- Four lithium cells keep a robot's position counters alive. This part holds them upright on the floor of the shoulder.
- Cells: 14.5 mm diameter, 25 mm long, metal cans. Each has a lead on its side, 21 mm above its base.
- Floor: cast aluminium, flat but not machined, with two M3 threads 49.5 mm apart. Datum: halfway between them.
- A circuit board begins 11 mm to one side of the line through the threads. Under it a cast boss, 30 mm wide and 5 mm high, stands on the floor and begins at 10.5 mm.
- A foam strip presses the cells down from above, so nothing else need hold them endwise.
- The arm moves hard: expect 4 g in any direction.
- Cells are changed by hand through an opening above, every few years.
- Make 500 a year.

The cans must not touch each other or the aluminium floor, so the holder should insulate. Acetal does, and it mills cleanly. At 500 a year such a simple block doesn't need a mould.

The cells stand in one row at 16.5 mm pitch. That puts the two outer cells exactly over the floor's threads, so the screws go down through the bottoms of their bores and the block needs no ears. The heads are countersunk 2 mm into a 3 mm floor, and the cells stand flat on top. The heads lie only about 0.05 mm under the two outer cans, so an insulating disc is still needed there.

Each bore is 14.9 mm, 0.4 mm over the cell, with 1.6 mm of wall between neighbours. The block is 19 × 69 mm, which leaves 1.5 mm to the circuit board and 1 mm to the boss under it. It is 18 mm high, so 15 mm of each cell is held against the arm's jolts. The upper 10 mm stands free for fingers, and the leads come out above the rim.

CAD program (CadQuery, mm):

```python
"""Battery pocket."""

import cadquery as cq

CLEARANCE = {3: 3.4}
SINK_D = 6.8

CELL_D = 14.5
CELL_PITCH = 16.5
POCKET_FLOOR = 3
CELL_PLACES = [(0, (k - 1.5) * CELL_PITCH) for k in range(4)]
POCKET_SIZE, POCKET_HEIGHT = (19, 69, 3), 18

length, width, corner = POCKET_SIZE

pocket = (
    cq.Workplane("XY")
    .box(length, width, POCKET_HEIGHT, centered=(True, True, False))
    .edges("|Z")
    .fillet(corner)
)

# cells
pocket = (
    pocket.faces(">Z")
    .workplane(origin=(0, 0, 0))
    .pushPoints(CELL_PLACES)
    .hole(CELL_D + 0.4, POCKET_HEIGHT - POCKET_FLOOR)
)

# screws
pocket = (
    pocket.copyWorkplane(cq.Workplane("XY", origin=(0, 0, POCKET_FLOOR)))
    .pushPoints(CELL_PLACES[::3])
    .cskHole(CLEARANCE[3], SINK_D, 90)
)

result = pocket
```
